This pinion is the last driver in a toy robot's shoulder. It turns with a plain-ended steel axle, 2.0 across and smooth where the pinion sits, and drives an acetal gear at a quarter of its speed.

- **Gear:** 40 teeth, module 0.8, 20° pressure angle, shifted by −0.4 module, tip radius 16.5, root radius 14.7. Centre distance 20 mm.
- **Along the axle,** from the near end of the gear's teeth: the teeth run from 0 to 5 mm. The arm's flange, radius 15.5 about the gear's axis, ends at −0.8. The gearbox's face stands at 7.5.

When a child forces the arm, a clutch starts to climb at 0.24 N m on the gear and slips at 0.3 N m. The axle floats a little endwise. The gears are greased once and run indoors. Yearly need: 200,000.

A quarter of the speed against 40 teeth means 10 teeth. So few would be undercut at 20° unless shifted by about 0.41 module. They get 0.4, which matches the gear's −0.4 and keeps the centres at 20 mm.

The tips come to radius 5.04 and the roots to 3.2, each 0.28 mm clear of the gear. The tips reach inside the arm's flange radius, so the pinion has to start beyond it, at −0.3. It ends at 6.9, short of the gearbox. Those 7.2 mm cover the gear's full width, or all but a few tenths when the axle floats.

At 0.3 / 4 = 0.075 N m the teeth carry 19 N, about 15 MPa at the root. Injection-moulded nylon takes that and runs well on acetal. The bore is 1.97, to be pressed over a knurl on the axle, with a long lead-in at both ends so it starts straight either way round. On a smooth axle the grip is too weak. Between the lead-ins, 5.8 mm of moist nylon (1.2 GPa) presses on the axle at about 11 MPa. At a friction of 0.2 that holds 0.08 N m when new, and about half once the nylon has relaxed, against the 0.075 needed. So before the pinion is made, the axle must get a straight knurl in the middle of the pinion's seat, 4 mm long and raised to 2.15 across; its designer is asked for this. The bore's lead-ins open to 2.67, so the knurl enters from either end. The model below doesn't show this knurl: it has only the pinion, not the axle. Whether the knurled joint carries 0.075 N m is to be tested.

The model, in OpenSCAD:

```openscad
// Shoulder pinion. Z runs along the axle from the pinion's own end, which lies at -0.3 in the brief. ARM_PINION_T counts from 11 mm before the gear's teeth.

$fn = 96;
eps = 0.01;

ARM_MODULE = 0.8;
ARM_PINION_T = [10.7, 17.9];
ARM_DEPTH = 0.15;  // modules more of working depth: the contact ratio is 1.4, and 1.1 with all play taken up
PINION_TEETH = 10;
PRESSURE_ANGLE = 20;
// in modules
SHIFT = 0.4;
THINNING = 0.12;
ADDENDUM = 0.9;
DEDENDUM = 1.25;
SHAFT_D = 2;
SHAFT_PRESS = 0.03;  // under the axle's plain diameter; the knurl asked for, 2.15 across, is to bite into the bore
FLANK_STEPS = 12;

function polar(radius, degrees, about = [0, 0]) = about + radius * [cos(degrees), sin(degrees)];

function involute(a) = tan(a) - a * PI / 180;

// Centre of the circle through three points.
function centre(a, b, c) =
    let (u = b - a, v = c - a, d = 2 * (u.x * v.y - u.y * v.x))
    a + [v.y * (u * u) - u.y * (v * v), u.x * (v * v) - v.x * (u * u)] / d;

// Points of the arc from a through b to c, less than half a turn.
function arc(a, b, c, steps = FLANK_STEPS) =
    let (
        o = centre(a, b, c),
        u = a - o,
        v = c - o,
        start = atan2(u.y, u.x),
        sweep = atan2(u.x * v.y - u.y * v.x, u * v)
    )
    [for (i = [0 : steps]) polar(norm(u), start + sweep * i / steps, o)];

// Involute teeth of a pinion, with a tooth toward X. deeper sinks the roots.
module teeth(count, mod, deeper = 0) {
    pitch = mod * count / 2;
    base = pitch * cos(PRESSURE_ANGLE);
    root = pitch + mod * (SHIFT - DEDENDUM - deeper);
    tip = pitch + mod * (SHIFT + ADDENDUM);

    function half(r) = 180 / PI * (
        (PI / 2 + 2 * SHIFT * tan(PRESSURE_ANGLE) - THINNING) / count
        + involute(PRESSURE_ANGLE) - involute(acos(min(base / r, 1))));

    foot = max(base, root);
    flank = [for (r = [foot, (2 * foot + tip) / 3, tip]) polar(r, half(r))];
    side = concat(
        root < base ? [polar(root, half(root))] : [],
        arc(flank[0], flank[1], flank[2]));
    last = len(side) - 1;
    tooth = concat(
        [for (p = side) [p.x, -p.y]],
        [for (i = [last : -1 : 0]) side[i]]);

    polygon([
        for (k = [0 : count - 1], p = tooth)
            let (middle = k * 360 / count)
            [p.x * cos(middle) - p.y * sin(middle), p.x * sin(middle) + p.y * cos(middle)]
    ]);
}

// A hole along Z with a lead-in at each end.
module bore(d, low, high, lead = 0.3) {
    rotate_extrude()
        polygon([
            [0, low - eps],
            [d / 2 + lead / 2, low - eps],
            [d / 2 + lead / 2, low],
            [d / 2, low + lead],
            [d / 2, high - lead],
            [d / 2 + lead / 2, high],
            [d / 2 + lead / 2, high + eps],
            [0, high + eps]
        ]);
}

length = ARM_PINION_T[1] - ARM_PINION_T[0];

difference() {
    linear_extrude(height = length)
        teeth(PINION_TEETH, ARM_MODULE, ARM_DEPTH);
    bore(SHAFT_D - SHAFT_PRESS, 0, length, 0.7);
}
```
